At the outer end of each drone arm a green position light must be visible from the side and from ahead. Design the cover that closes the tube there and carries the light. The tube is 35 mm outside and 32 mm inside; measured inward from its end, drain holes begin at 8.5 mm and must stay open. The lamp's round circuit board, 31 mm across and 1.6 mm thick, is fixed to the cover's inner end and shines outward through it. The cover bears only knocks in handling, but it sees sun, rain and pesticide. With six on each aircraft, 1,800 are needed a year.

Since the cover has to pass light and take knocks, I choose tinted polycarbonate, in a UV-stabilised grade because of the sun. Solvents in some pesticides can craze it where moulding has left stress, so bonded cups must be soaked in the sprays to be used before the material is settled; if they craze, transparent polyamide 12 takes its place. One injection-moulded cup does the work of plug, lens and board holder, and 1,800 a year pay for a simple tool that opens along the axis.

A 6 mm spigot, 31.6 to 31.8 mm across, is bonded in the tube. With the board behind it the lamp reaches 7.6 mm inward, so the drains stay open by 0.9 mm. The spigot's rim is about 2 mm wide and gives the board a ring to be bonded on.

Outside, the cup starts flush with the 35 mm tube and stands out 16 mm, so it shines sideways too. Its end has a 6 mm radius. The outside tapers by about 4 degrees and the hollow by about 1 degree, for release. The end wall is 2 mm; the side is thickest at the step, 3.7 mm, and that place sets the cooling time.

CAD program (FreeCAD, mm):

```python
"""Lamp lens."""

import FreeCAD as App
import Part
from FreeCAD import Vector

PLAY = 0.2  # of the spigot's wide end in the tube, across
ARM_D, ARM_WALL = 35, 1.5
ARM_BORE = ARM_D - 2 * ARM_WALL
LENS_L = 16
LENS_SPIGOT = 6
LENS_WALL = 2


def lens_body(wall=0):
    """The lamp's lens along z from the tube's end, or with wall its hollow."""
    bore = (ARM_BORE - PLAY) / 2
    if wall:
        body = Part.makeCone(bore - wall, bore - wall - 0.4, LENS_SPIGOT + LENS_L - wall, Vector(0, 0, -LENS_SPIGOT))
    else:
        spigot = Part.makeCone(bore - 0.1, bore, LENS_SPIGOT, Vector(0, 0, -LENS_SPIGOT))
        head = Part.makeCone(ARM_D / 2, ARM_D / 2 - 1.2, LENS_L)
        body = head.fuse(spigot).removeSplitter()
    rim = max(body.Edges, key=lambda e: e.CenterOfMass.z)
    return body.makeFillet(6 - wall * 1.2, [rim])


lens = lens_body().cut(lens_body(LENS_WALL))

result = lens
Part.show(result)
```
